- Joins one motor of a 1.75 kg quadcopter to its frame, and is also the landing leg. 6,000 a year.
- Datum: midway between the two outer root screws, on the underside of the upper frame plate; x runs outward, z up.
- Upper plate at z = 0: M2.5 screws at (0, ±12) and (-20.5, ±8.5). Lower plate at z = -38: M2.5 screws at (0, ±12). They reach 3.4 mm into the arm and are undone for repairs.
- Motor axis at x = 172: 27.8 mm base, four M3 holes at 16 and 19 mm, pattern turned 40 degrees; the shaft end stands 1 mm out below.
- Floor at z = -60.6.
- A speed controller, 26 mm wide and 8 mm thick, hangs below from x = 32 to 104. Its three 2 mm wires must reach the motor on top. A 10 mm wide clip at x = 75 hooks it to the beam's long edges, and its supply and signal leads run inward through the root below z = -24.
- Load: 11 N upward at the motor; landings at 0.5 m/s. Outdoors, with crashes.

One moulding in PA6-GF30 replaces a beam, a motor mount and a leg, and 6,000 a year pay for its mould.

The beam is an open lattice: 2.5 mm rails, a 2.2 mm spine and 1.7 mm diagonal ribs. The walls stay near one thickness, and the motor wires can rise through the openings. At the first bay, 11 N x 159 mm gives about 22 MPa. The plan narrows from about 34 mm at the root to 24 mm, then widens again for the motor.

Two cored legs span the 38 mm between the plates, and a tongue reaches the inner screws. Six 3.5 mm holes take heat-set brass inserts, because screws that are undone for repairs would wear threads in plastic.

The motor seat is 4 mm thick, with an 8 mm hole under the shaft end. The foot tapers from 36 to 11 mm along the arm. Its two openings face sideways and need the mould's only slide. Inside corners where the root's wall, deck and rails meet have a 1.25 mm radius. Those at the bosses, at the tongue and where the foot meets the seat are drawn sharp, and need at least 0.5 mm before the mould is made. At the foot the radius must stop short of the motor screws' 5.5 mm heads, which clear it by less than 0.1 mm.

The part in CadQuery (millimetres):

```python
"""Arm."""

from math import atan, atan2, degrees, radians, sin, tan
import cadquery as cq

CLEAR = {2: 2.4, 2.5: 2.9, 3: 3.4}
DRAFT = 0.6
BOARD = 1.6
LOWER_Z = 21  # height of the lower plate's underside over the floor
GAP = 38
DECK = LOWER_Z + BOARD
ROOF = DECK + GAP
ARM_REACH, SEAT_RISE, SEAT_T = 172, 3.6, 4
ARM_EDGE = [(-4.5, 17.3, 2.5), (82, 8.6, 520), (191.5, 22.2, 19.2)]
ARM_DEPTH, RAIL_T, RIB_T, SPINE_T, RIB_DEPTH = 9.5, 2.5, 1.7, 2.2, 7.5
ARM_SIDE = [(-8, 0, 0), (95, 0, 400), (146, SEAT_RISE, 100), (196, SEAT_RISE, 0), (196, SEAT_RISE - SEAT_T, 0),
            (155, SEAT_RISE - SEAT_T, 15), (141, -4, 40), (102, -ARM_DEPTH, 60), (8, -ARM_DEPTH, 20), (4.5, -GAP, 0), (-8, -GAP, 0)]
ARM_EDGE_R = 1.1
LATTICE = (12.5, 153)
NODE_0, NODE_PITCH, NODES, NODE_SPREAD, POCKET_R = 15, 29.4, 5, 12, 0.7
ROOT_DECK, ROOT_WALL, ROOT_WALL_DEPTH = 3, (2, 4.6), 24
ROOT_FILLET = RAIL_T / 2  # inside corners where the root's wall, deck and rails meet
OUTER_HOLES = [(0, 12), (0, -12)]
INNER_HOLES = [(-20.5, 8.5), (-20.5, -8.5)]
TONGUE_EDGE = [(-3, 14.5, 0), (-25, 12.3, 4.5)]
TONGUE_WINDOW, TONGUE_WINDOW_U = (19, 13, 5), -8.5
INSERT_D, INSERT_L = 3.5, 4  # the M2.5 heat-set insert's specified hole; its knurl stands proud of this and melts into the wall
BOSS_D, BOSS_H, LEG_CORE = 6.8, 6, 2.8
SEAT_HOLE, SEAT_HOLE_V = 8, 14
SEAT_CORES, SEAT_CORE_W, SEAT_CORE_DEPTH = [(161, 11), (181.7, 8)], 3.4, 4.6  # pockets over the foot (x, length)
FOOT_TOP, FOOT_SOLE, FOOT_R = (154, 190, 6.6), (156, 167, 5.2), 2.2  # from, to, thickness
FOOT_WINDOWS = [[(157.6, -3, 2), (184.6, -3, 2), (176.4, -25, 2), (158.3, -25, 2)],
                [(158.4, -28, 2), (175.3, -28, 2), (164.8, -56, 1.5), (159.3, -56, 1.5)]]
BASE_HOLES = [(9.5, 0), (-9.5, 0), (0, 8), (0, -8)]  # the 16 x 19 mm M3 pattern
MOTOR_TURN = 40


def rounded(sheet, corners):
    """A closed outline on the workplane from corners (x, y, radius)."""
    spots = [cq.Vector(x, y) for x, y, _ in corners]
    for k, (_, _, r) in enumerate(corners):
        p = spots[k]
        a, b = (spots[k - 1] - p).normalized(), (spots[(k + 1) % len(spots)] - p).normalized()
        half = a.getAngle(b) / 2
        start, end = p + a * (r / tan(half)), p + b * (r / tan(half))
        sheet = sheet.lineTo(start.x, start.y) if k else sheet.moveTo(start.x, start.y)
        if r:
            middle = p + (a + b).normalized() * (r / sin(half) - r)
            sheet = sheet.threePointArc((middle.x, middle.y), (end.x, end.y))
    return sheet.close()


def both_sides(corners):
    """The corners and their mirror image across x."""
    return corners + [(x, -y, r) for x, y, r in reversed(corners)]


def rounded_rect(length, width, r):
    return cq.Sketch().rect(length, width).vertices().fillet(r)


def arm_inside(start, end, rail=RAIL_T):
    """What lies between the rails from start to end."""
    outline = rounded(cq.Workplane("XY"), both_sides(ARM_EDGE)).val().offset2D(-rail)[0]
    return cq.Sketch().face(outline).push([((start + end) / 2, 0)]).rect(end - start, 100, mode="i").reset()


def arm_hollow(plan, depth, coved):
    """A drafted hollow from below, up to depth under the root. Its corners are rounded, and if coved the edges of its roof too."""
    def is_corner(e):
        return abs(e.tangentAt(0.5).z) > 0.9 and e.Center().x < LATTICE[0]

    def is_roof(e):
        return e.Center().z > -depth - 0.1

    return (
        cq.Workplane("XY", origin=(0, 0, -GAP - 1))
        .placeSketch(plan)
        .extrude(GAP + 1 - depth, taper=DRAFT)
        .edges()
        .filter(lambda e: is_corner(e) or (coved and is_roof(e)))
        .fillet(ROOT_FILLET)
    )


def lattice_pockets():
    """The triangular openings between rails, spine and diagonal ribs."""
    slant = degrees(atan(2 * NODE_SPREAD / NODE_PITCH))
    pattern = (
        arm_inside(*LATTICE)
        .rect(4 * ARM_REACH, SPINE_T, mode="s")
        .push([(NODE_0 + k * NODE_PITCH, 0) for k in range(NODES)])
        .rect(1.8 * NODE_PITCH, RIB_T, angle=slant, mode="s")
        .rect(1.8 * NODE_PITCH, RIB_T, angle=-slant, mode="s")
        .reset()
    )
    pockets = cq.Workplane("XY", origin=(0, 0, -ARM_DEPTH - 1))
    for face in pattern.faces().vals():
        if face.Area() <= 15:
            continue
        # corners counterclockwise, without the ends of short edges and the joints of smooth ones
        c = face.Center()
        ring = sorted((v.Center() for v in face.Vertices()), key=lambda p: atan2(p.y - c.y, p.x - c.x))
        ring = [p for k, p in enumerate(ring) if (p - ring[k - 1]).Length > 2 * POCKET_R
                and (ring[k - 1] - p).getAngle(ring[(k + 1) % len(ring)] - p) < radians(165)]
        pockets = rounded(pockets, [(p.x, p.y, POCKET_R) for p in ring])
    return pockets.extrude(ARM_DEPTH + SEAT_RISE + 2, taper=DRAFT)


def foot_windows(reach):
    """The two openings of the foot, which widen toward +y up to reach."""
    windows = cq.Workplane("XZ", origin=(0, reach, 0))
    for corners in FOOT_WINDOWS:
        windows = rounded(windows, corners)
    return windows.extrude(reach + FOOT_TOP[2], taper=DRAFT)


def seat_pin(v):
    """A large hole of the motor seat; the middle one opens into the foot's window."""
    low = FOOT_WINDOWS[0][0][1] - 0.5
    return cq.Solid.makeCone(SEAT_HOLE / 2, SEAT_HOLE / 2 + 0.15, SEAT_RISE + 1 - low, cq.Vector(ARM_REACH, v, low))


def make_foot():
    sections = []
    for (start, end, thick), z in ((FOOT_TOP, SEAT_RISE - SEAT_T + 1), (FOOT_SOLE, -ROOF)):
        section = rounded_rect(end - start, thick, FOOT_R)
        sections.append(section.moved(cq.Location(cq.Vector((start + end) / 2, 0, z))))
    foot = cq.Workplane("XY").placeSketch(*sections).loft()
    return foot.faces("<Z").edges().fillet(FOOT_R - 1).cut(foot_windows(FOOT_TOP[2]))


def make_arm():
    # beam: the plan, drafted, cut to the side view
    arm = rounded(cq.Workplane("XY", origin=(0, 0, SEAT_RISE + 1)), both_sides(ARM_EDGE)).extrude(-(GAP + SEAT_RISE + 2), taper=DRAFT)
    arm = arm.intersect(rounded(cq.Workplane("XZ"), ARM_SIDE).extrude(30, both=True))
    flanks = arm.faces().filter(lambda f: abs(f.normalAt().z) < 0.02 and f.Center().x > 0)
    rims = flanks.edges().filter(lambda e: abs(e.tangentAt(0.5).z) < 0.999 and e.Center().x > 0 and e.Center().z > 1 - GAP)
    arm = arm.newObject(rims.vals()).fillet(ARM_EDGE_R)

    # hollows under the root and between the rails, and the lattice
    arm = arm.cut(arm_hollow(arm_inside(ROOT_WALL[1], LATTICE[0] - RIB_T), ROOT_DECK, True))
    arm = arm.cut(arm_hollow(arm_inside(ROOT_WALL[1] + 2, LATTICE[1], RAIL_T - 0.5), RIB_DEPTH, False))
    for end, depth in ((ROOT_WALL[0], ROOT_DECK), (ROOT_WALL[1] + 2, ROOT_WALL_DEPTH)):
        between_legs = cq.Sketch().push([(end - 10, 0)]).rect(20, 2 * OUTER_HOLES[0][1]).reset()
        arm = arm.cut(arm_hollow(between_legs, depth, True))
    arm = arm.cut(lattice_pockets())

    # tongue under the upper plate, and the bosses of the six inserts
    arm = arm.union(rounded(cq.Workplane("XY"), both_sides(TONGUE_EDGE)).extrude(-ROOT_DECK, taper=DRAFT))
    for holes, depth in ((OUTER_HOLES, GAP), (INNER_HOLES, BOSS_H)):
        for u, v in holes:
            arm = arm.union(cq.Solid.makeCone(BOSS_D / 2, BOSS_D / 2 + depth * tan(radians(DRAFT)), depth - ROOT_DECK / 2, cq.Vector(u, v, -depth)))
    arm = arm.cut(
        cq.Workplane("XY", origin=(TONGUE_WINDOW_U, 0, -BOSS_H - 1))
        .placeSketch(rounded_rect(*TONGUE_WINDOW))
        .extrude(BOSS_H + 2, taper=DRAFT)
    )
    arm = arm.cut(cq.Workplane("XY").pushPoints(INNER_HOLES).circle(INSERT_D / 2).extrude(GAP, both=True))
    for u, v in OUTER_HOLES:
        for z, way in ((0, -1), (-GAP, 1)):
            end, inward = cq.Vector(u, v, z), cq.Vector(0, 0, way)
            arm = arm.cut(cq.Solid.makeCylinder(INSERT_D / 2, INSERT_L + 1, end, inward))
            arm = arm.cut(cq.Solid.makeCone(LEG_CORE / 2 + 0.2, LEG_CORE / 2, GAP / 2, end, inward))

    # foot and motor seat
    arm = arm.union(make_foot())
    for v in (-SEAT_HOLE_V, 0, SEAT_HOLE_V):
        arm = arm.cut(seat_pin(v))
    for x, length in SEAT_CORES:
        arm = arm.cut(
            cq.Workplane("XY", origin=(x, 0, SEAT_RISE))
            .slot2D(length, SEAT_CORE_W)
            .extrude(-SEAT_CORE_DEPTH, taper=2 * DRAFT)
        )
    seat_holes = (
        cq.Workplane("XY")
        .pushPoints(BASE_HOLES)
        .circle(CLEAR[3] / 2)
        .extrude(ROOF + 1, both=True)
        .rotate((0, 0, 0), (0, 0, 1), MOTOR_TURN)
        .translate((ARM_REACH, 0, 0))
    )
    return arm.cut(seat_holes)


result = make_arm()
```
